A robot's drive wheel swings on an arm, 6° up and about 3° down, and this pin is the arm's pivot. Measured from the arm's inner face, it sits in a 14.00 mm hole through the 14 mm thick arm and must turn with it; beyond that it runs in two plastic bushes of 14 mm bore, whose flanges are 1 mm thick and stand on both sides of a fixed block 35 mm wide. At full bump the wheel twists the pin with a couple of 17 N m, which the bushes take 24 mm apart, and the drive adds 160 N along the floor. Block and arm must stay together with about 0.2 mm of end float, nothing may reach past 60 mm, mop water gets there, and 2,000 are needed a year.

The pin is a running surface that gets wet, so it is turned from stainless 303 and needs no coating that would wear. A couple of 17 N m on 13.96 mm diameter gives 64 MPa, which this steel carries easily.

Two diameters do two jobs. The first 14 mm measure 14.04 mm and press into the arm, so pin and arm turn as one. The rest measures 13.96 mm and runs freely in the bushes. A head 18 mm across and 2 mm thick stops the pressing at the right depth.

At the far end a groove for a standard 14 mm circlip starts at 51.2 mm. That is the arm, the block, both flanges and 0.2 mm of float. The clip is 1 mm thick in a 1.1 mm groove and gives way by another 0.1 mm, so as drawn the float is 0.3 mm; the groove should start at 51.1 mm to bring it to 0.2 mm. The pin ends at 55 mm, which leaves 2.7 mm of steel behind the groove, and a 0.8 mm chamfer leads it into arm and bushes.

The model, in CadQuery:

```python
"""Pivot pin. Pressed into the arm up to its head; the rest runs in the block's bushes."""

import cadquery as cq

ARM_T = 14
PIN_D = 14
BUSH_WALL = 1
PIVOT_FLOAT = 0.2
BLOCK_W = 35
PRESS = 0.04
GROOVE_W = 1.1
PIN_FIT_D, PIN_SEAT_D, PIN_HEAD_D, PIN_HEAD_T = PIN_D - 0.04, PIN_D + PRESS, 18, 2
PIN_GROOVE_Z, PIN_GROOVE_D = ARM_T + 2 * BUSH_WALL + BLOCK_W + PIVOT_FLOAT, 13.4  # groove for DIN 471 - 14
PIN_L = round(PIN_GROOVE_Z + 4)

groove = (
    cq.Workplane("XY")
    .workplane(offset=PIN_GROOVE_Z)
    .circle(PIN_D)
    .circle(PIN_GROOVE_D / 2)
    .extrude(GROOVE_W)
)

result = (
    cq.Workplane("XY")
    .circle(PIN_HEAD_D / 2)
    .extrude(-PIN_HEAD_T)
    .faces(">Z")
    .workplane()
    .circle(PIN_SEAT_D / 2)
    .extrude(ARM_T)
    .faces(">Z")
    .workplane()
    .circle(PIN_FIT_D / 2)
    .extrude(PIN_L - ARM_T)
    .faces(">Z")
    .edges()
    .chamfer(0.8)
    .cut(groove)
)
```
